An exoskeleton's shin is a telescope, and this part locks its length. Taking the upper tube's lower end as datum, that tube is 26 mm across above it and has a 3.5 mm hole in its wall 7 mm up, while below it a 20 mm tube slides out with a keyway 3.5 mm wide and 2 mm deep on the same side, whose closed ends must limit the travel. The joint must not slip under 260 N, the machine's weight on one leg, nor turn; a therapist resets it for each patient with a hand tool, and production needs 200 a year.

One split block grips both tubes, so it can't get lost or turned round between patients. Clamp ears on one side make it a milled part, in 7075.

It is 28 mm tall and straddles the datum. The upper half is bored 26 mm and the lower half 20 mm, leaving walls of 4 and 7 mm. A 2 mm slit runs the full height, and an M4 screw crosses the ears 7 mm above the datum and another 7 mm below. At 2.5 kN of tension and 0.15 friction, the lower screw alone holds 0.15 x 2 x 2.5 = 0.75 kN, nearly three times the load.

Opposite the slit are two M5 threads, at the same heights. A dog-point screw in the upper one pins the collar to its tube. Another in the lower one runs in the keyway, where it stops rotation and ends the travel.

The model, in build123d:

```python
"""Shank collar. It grips the upper tube's end and the lower tube, with a clamp screw and a key screw for each."""

import math
from build123d import *

CLEAR = {2: 2.4, 2.5: 2.9, 3: 3.4, 4: 4.5, 5: 5.5, 6: 6.6}  # ISO 273
SHANK_NECK = 26
SHANK_TUBE = 20
SHANK_COLLAR_D, SHANK_COLLAR_HALF, SHANK_KEY = 34, 14, -7
ALONG_X, ALONG_Y = Plane.YZ, Plane.ZX  # sketches on them take (y, z) and (z, x)


def sin(angle):
    return math.sin(math.radians(angle))


def cos(angle):
    return math.cos(math.radians(angle))


def polar(radius, angle, about=(0, 0)):
    return about[0] + radius * cos(angle), about[1] + radius * sin(angle)


def heading(a, b):
    """Direction of the tangent from circle a to circle b, each (x, y, r); r < 0 turns right."""
    dx, dy = b[0] - a[0], b[1] - a[1]
    return math.degrees(math.atan2(dy, dx) + math.asin((a[2] - b[2]) / math.hypot(dx, dy)))


def touch(circle, direction):
    return polar(circle[2], direction - 90, circle)


def wrap(*circles):
    """Outline of tangents and arcs, anticlockwise round circles (x, y, r); r < 0 is hollow."""
    after = circles[1:] + circles[:1]
    ways = [heading(a, b) for a, b in zip(circles, after)]
    with BuildSketch() as sketch:
        with BuildLine():
            for k, (a, b) in enumerate(zip(circles, after)):
                turn = (ways[k] - ways[k - 1]) % math.copysign(360, a[2])
                if a[2]:
                    CenterArc(a[:2], abs(a[2]), ways[k - 1] - math.copysign(90, a[2]), turn)
                Line(touch(a, ways[k]), touch(b, ways[k]))
        make_face()
    return sketch.sketch


def rect(x0, x1, y0, y1, radius=0):
    with BuildSketch() as sketch:
        with Locations(((x0 + x1) / 2, (y0 + y1) / 2)):
            Rectangle(x1 - x0, y1 - y0)
        if radius:
            fillet(sketch.vertices(), radius)
    return sketch.sketch


def discs(d, places=((0, 0),)):
    with BuildSketch() as sketch:
        with Locations(*places):
            Circle(d / 2)
    return sketch.sketch


def pad(sketch, low, high, on=Plane.XY, mode=Mode.ADD):
    """Extrudes a sketch between two heights, in the part that is being built."""
    extrude(on.offset(low) * sketch, amount=high - low, dir=on.z_dir, mode=mode)


def cut(sketch, low, high, on=Plane.XY):
    pad(sketch, low, high, on, Mode.SUBTRACT)


def shank_collar_screws():
    return [(-SHANK_COLLAR_D / 2 - 2, s * SHANK_KEY) for s in (-1, 1)]


half = SHANK_COLLAR_HALF
with BuildPart() as collar:
    pad(wrap((0, 0, SHANK_COLLAR_D / 2), (-12, -17.5, -4), (-6, -23, 2), (6, -23, 2), (12, -17.5, -4)), -half, half)
    cut(discs(SHANK_TUBE) + rect(-1, 1, -30, 0), -half, half)
    cut(discs(SHANK_NECK), 0, half)
    cut(discs(4, shank_collar_screws()), 0, 20, ALONG_X)
    cut(discs(CLEAR[4], shank_collar_screws()), -20, 0, ALONG_X)
    cut(discs(7.5, shank_collar_screws()), -20, -7.5, ALONG_X)
    cut(discs(5, [(SHANK_KEY, 0), (-SHANK_KEY, 0)]), 0, SHANK_COLLAR_D, ALONG_Y)

result = collar.part
```
